The 36 blades of a blower wheel are fixed to a disc at the back, and this part ties their front ends together so that they can't spread at 2,800 rpm. From the shaft's axis, each blade, 10° from the next, ends in two tongues of 3 x 0.8 mm centred at radii of 80.7 and 90.2 mm, the outer one 2.8° clockwise of the inner, with their long sides 14.6° anticlockwise and 62.6° clockwise of the radius, seen from the inlet; the tongues reach far enough to fold over 1 mm of metal. Each blade pulls outward here with 25 N, air with some lint enters through a fixed 142 mm throat just ahead, the wheel must pass a 190 mm opening, and 10,000 wheels are built a year.

A flat ring is enough, because all the load lies in its plane. The blades pull with 36 x 25 = 900 N in total, which is 900 / 2π = 143 N of hoop tension. Over the 12.7 mm² left beside an inner slot that is 11 MPa, and the ring's own weight adds about 6. So 1 mm galvanised DX51D sheet carries it easily, needs no paint, and suits the length of the tongues.

The bore is 154 mm: 6 mm outside the throat all round, so that the ring's edge stays out of the air stream, with 2 mm of metal left inside the slots. The rim is 186 mm, which leaves 1.6 mm outside them and 2 mm all round in the opening.

The slots are 3.2 x 1 mm, 0.2 mm larger than the tongues each way, so that 72 of them can be found at once. A compound die cuts bore, slots and rim in one stroke and keeps them concentric.

CAD program (FreeCAD, mm):

```python
"""End ring."""

import FreeCAD as App
import Part
from FreeCAD import Vector

WHEEL_D, WHEEL_T = 186, 1
RING_BORE = 154
BLADES = 36
BLADE_T = 0.8
BLADE_ROOT = 78.5  # radius of the inner edges
BLADE_LEG, BLADE_R, BLADE_ENTRY, BLADE_BEND = 4.5, 5, 15, 80  # forward-curved section
TAB_W = 3
SLOT_L, SLOT_W = TAB_W + 0.2, BLADE_T + 0.2


def placement(x, y, angle):
    return App.Placement(Vector(x, y, 0), App.Rotation(Vector(0, 0, 1), angle))


def blade_legs():
    """The middles of a blade's two flat legs, x along the blade and y toward its back."""
    bend = placement(BLADE_LEG, -BLADE_R - BLADE_T / 2, -BLADE_BEND)
    return [
        placement(BLADE_LEG / 2, 0, 0),
        bend * placement(BLADE_LEG / 2, BLADE_R + BLADE_T / 2, 0),
    ]


def blade_places():
    root = placement(BLADE_ROOT, 0, BLADE_ENTRY)
    return [placement(0, 0, 360 * k / BLADES) * root for k in range(BLADES)]


def slot_places():
    return [place * leg for place in blade_places() for leg in blade_legs()]


def slot(place):
    box = Part.makeBox(SLOT_L, SLOT_W, WHEEL_T, Vector(-SLOT_L / 2, -SLOT_W / 2, 0))
    box.Placement = place
    return box


ring = Part.makeCylinder(WHEEL_D / 2, WHEEL_T)
ring = ring.cut(Part.makeCylinder(RING_BORE / 2, WHEEL_T))

result = ring.cut([slot(place) for place in slot_places()])
Part.show(result)
```
